A small two-stage gearbox drives a robot's side brush. Its lid is wanted: it closes the grease space and carries the motor.

Datum: the output axis, x toward the motor, z = 0 on the case's upper rim; mm.
- Case: a tub with round ends of 17.2 radius about x = 0 and x = 36, walls 1.6. Pilots for 2.2 screws at (9, ±16.1). Mounting ears at (27, ±21), through which 2.6 screws hold the whole drive.
- Motor: stands on top at x = 36, 44 g. Its boss is 6.4 across and 1.6 high; two M2 holes at y = ±8.5. Its face must lie at z = 2. A jam puts 7.5 mN m on it.
- Output gear: a 5 mm stub rises to z = 2 and needs its upper bearing here.
- Second gear, at x = 18: its top is at z = −1.6; its 2 mm pin ends at z = 0.8.
- One design for both sides of the robot; 100,000 a year.

Motor, output stub and pin must stand at the right gear centres, so their three seats belong in one piece. Since the stub turns in it, I choose acetal and mould it.

The cover is a flat plate 2 mm thick with the case's outline. The motor's boss enters a 6.5 mm hole, and two 2.2 mm holes pass its screws. The stub runs in a plain 5.2 mm hole through the plate. At x = 18 a boss 5.2 mm across comes down to z = −1.5, 0.1 mm above the gear. Its blind 2.06 mm hole steadies the pin's free end, so the pin is held at both ends.

Two curved lips, 1.2 mm thick and 0.9 mm deep, fit inside the case's round ends with 0.1 mm of play. They bring the shafts into line before the screws are tightened. Ears match those of the case, so the mounting screws clamp both. The plate is the same on both sides of its long axis and fits left and right.

The model, in build123d:

```python
"""Brush gear cover. Here z counts from the floor under the robot: the case's upper rim, the brief's z = 0, lies at z = 29.6."""

import math
from build123d import *

WALL = 2
THIN_WALL = 1.6
RIB = 1.2
DRAFT = 1
LEAST_DRAFT = 0.6
LEAD_IN = 0.3
CLEAR = 2.9
SMALL_BOSS = 5
SMALL_CLEAR = 2.5
MODULE = 0.6
PINION_TEETH = 12
WHEEL_TEETH = 48
CENTRES = MODULE * (PINION_TEETH + WHEEL_TEETH) / 2
PIN = 2
PIN_SHORT = 14
R_CASE = 17.2
MOTOR_BOSS = 6.4
MOTOR_SCREW = 8.5
PIN_Z = 1.2
FIRST_GEAR = 3.6
CASE_SCREW = 16.1  # screws stand midway between the shafts, so far to each side that their bosses clear the teeth by 0.8
BOX_TOP = 29.6
BRUSH_STUB = 5
BOX_EAR = (27, 21)


def tan(degrees):
    return math.tan(math.radians(degrees))


def abreast(*points):
    """Each point and its mirror image across a gear train."""
    return [(x, side * y) for x, y in points for side in (1, -1)]


def outline(points, radius=0):
    """A polygon; a third number on a point rounds that corner."""
    clockwise = sum((b[0] - a[0]) * (b[1] + a[1]) for a, b in zip(points, [*points[1:], points[0]])) > 0
    with BuildSketch() as sketch:
        Polygon(*[p[:2] for p in points[::-1 if clockwise else 1]], align=None)
        for p in points:
            if corner := (p[2] if len(p) > 2 else radius):
                fillet(sketch.vertices().sort_by_distance((*p[:2], 0))[0], corner)
    return sketch.face()


def strip(start, end, wide, rounded=False):
    """A rib or slot between two points."""
    way = Vector(end) - Vector(start)
    with BuildSketch() as sketch:
        with Locations(Pos((Vector(start) + Vector(end)) / 2) * Rot(0, 0, math.degrees(math.atan2(way.Y, way.X)))):
            SlotCenterToCenter(way.length, wide) if rounded else Rectangle(way.length, wide)
    return sketch.face()


def drafted(face, z0, z1, draft=DRAFT):
    """The face drawn from z0 to z1, narrowing on the way."""
    face = face if face.normal_at().Z > 0 else -face
    rise = Vector(0, 0, abs(z1 - z0))
    solid = Solid.extrude_taper(face, rise, draft) if draft else Solid.extrude(face, rise)
    return Pos(0, 0, z0) * (solid if (solid.center().Z > 0) == (z1 > z0) else solid.mirror(Plane.XY))


def straight(face, z0, z1):
    return drafted(face, z0, z1, 0)


def turned(profile, at=(0, 0), bearings=(-270, 90)):
    """A half section (r, z) turned about an upright axis."""
    face = Rot(0, 0, 90 - bearings[1]) * (Plane.XZ * outline(profile))
    return Pos(*at) * Solid.revolve(face, bearings[1] - bearings[0], Axis.Z)


def post(at, z0, z1, diameter, draft=LEAST_DRAFT):
    """A round boss or core that narrows from z0 to z1."""
    return turned([(0, z0), (diameter / 2, z0), (diameter / 2 - abs(z1 - z0) * tan(draft), z1), (0, z1)], at)


def hole(at, z0, z1, diameter):
    return post(at, z0, z1, diameter, 0)


def bore(at, mouth, end, diameter, draft=0):
    """A hole with a lead-in chamfer at its mouth."""
    r, lead = diameter / 2, math.copysign(LEAD_IN, end - mouth)
    return turned([(0, mouth), (r + LEAD_IN, mouth), (r, mouth + lead), (r - abs(end - mouth) * tan(draft), end), (0, end)], at)


def cut(solids):
    add(solids, mode=Mode.SUBTRACT)


def motor_seat(at, face, inner):
    """The pilot of a motor's boss and its two screw holes."""
    return [bore(at, face, inner, MOTOR_BOSS + 0.1), *(hole((at[0] + x, at[1] + y), face, inner, 2.2) for x, y in abreast((0, MOTOR_SCREW)))]


def case_outline(length, grow):
    return strip((0, 0), (length, 0), 2 * (R_CASE + grow), rounded=True)


def case_lips(length, face, end):
    """Two arcs on a cover that centre it in the round ends of its case."""
    r = R_CASE - THIN_WALL - 0.1
    section = [(r - RIB, face), (r, face), (r, (face + end) / 2), (r - LEAD_IN, end), (r - RIB, end)]
    return [turned(section, (0, 0), (190, 350)), turned(section, (length, 0), (10, 170))]


BOX_LONG, BOX_SCREWS, MOTOR_PLATE = 2 * CENTRES, abreast((CENTRES / 2, CASE_SCREW)), BOX_TOP + WALL
BOX_PIN = MOTOR_PLATE - PIN_Z - PIN_SHORT  # foot of the second gear's pin


def box_ears(z0, z1):
    x, y = BOX_EAR
    return [straight(outline([(x - 3.5, side * (R_CASE - 1)), (x + 3.5, side * (R_CASE - 1)), (x + 3.5, side * (y + 3.5), 3.2), (x - 3.5, side * (y + 3.5), 3.2)]), z0, z1) for side in (1, -1)]


gear_top = MOTOR_PLATE - FIRST_GEAR + 0.1
with BuildPart() as cover:
    add([straight(case_outline(BOX_LONG, 0), BOX_TOP, MOTOR_PLATE), *box_ears(BOX_TOP, MOTOR_PLATE), *(hole(at, BOX_TOP, MOTOR_PLATE, SMALL_BOSS + 0.2) for at in BOX_SCREWS),
         *case_lips(BOX_LONG, BOX_TOP, BOX_TOP - 0.9), hole((CENTRES, 0), BOX_TOP, gear_top, 5.2)])
    cut([*motor_seat((BOX_LONG, 0), MOTOR_PLATE, BOX_TOP), bore((0, 0), BOX_TOP, MOTOR_PLATE, BRUSH_STUB + 0.2), bore((CENTRES, 0), gear_top, BOX_PIN + PIN_SHORT + 0.15, PIN + 0.06),
         *(hole(at, BOX_TOP, MOTOR_PLATE, SMALL_CLEAR) for at in BOX_SCREWS), *(hole(at, BOX_TOP, MOTOR_PLATE, CLEAR) for at in abreast(BOX_EAR))])

result = cover.part
```
